Halfway up a test-tube rack, this piece keeps fifteen tubes of 16 x 100 mm upright, in a grid of 3 at 21 mm and 5 at 22 mm about the rack's middle. It joins two end walls, 4 mm thick and 126 mm apart over their outer faces, which have notches in their side edges 7.2 mm deep and 4.2 mm high; the next rack stands at 66 mm pitch. Dilute acid gets spilt on it, the load is only the tubes' lean, and 900 are needed a year.

Acid, and joints that I mean to weld, both point to polypropylene. Sheet of 4 mm fits the walls' notches, and the laser cuts outline and holes in one go, with no tool to pay for.

The holes are 17 mm, so a 16 mm tube drops in easily and can lean by only half a millimetre each way at this height. Between holes 4 mm of sheet remain across the rack and 5 mm along it.

The plate is 65.7 mm wide, which leaves 0.3 mm to the next rack. Each corner ends in an ear 7 mm wide and 4 mm long that fills the wall's notch and ends flush with its outer face. The ears hold the height while the joint is welded with hot air, so the welder needs no gauge.

The piece is the same both ways round and either side up, so it can't be fitted wrongly.

The part in build123d (millimetres):

```python
"""Rack shelf."""

from build123d import *

RACK_W = 65.7
RACK_Y = (-158, -32)
RACK_T = 4
RACK_L = RACK_Y[1] - RACK_Y[0]
EAR_W = 7
TUBE_HOLE = 17
TUBE_PITCH = (21, 22)
TUBE_GRID = (3, 5)
CUT = Mode.SUBTRACT


def rack_plate(hole, lip=0):
    """A shelf with ears that sit in the walls' notches; a lip takes the place of the front ears."""
    with BuildSketch() as s:
        with Locations((0, -lip / 2)):
            Rectangle(RACK_W, RACK_L + lip)
        with Locations(*[(0, k * RACK_L / 2) for k in ((1,) if lip else (-1, 1))]):
            Rectangle(RACK_W - 2 * EAR_W, 2 * RACK_T, mode=CUT)
        if lip:
            fillet(s.vertices().group_by(Axis.Y)[0], 2)
        with GridLocations(*TUBE_PITCH, *TUBE_GRID):
            Circle(hole / 2, mode=CUT)
    return s.sketch


sketch = rack_plate(TUBE_HOLE)
t = RACK_T

with BuildPart() as p:
    extrude(sketch, amount=t)

result = p.part
```
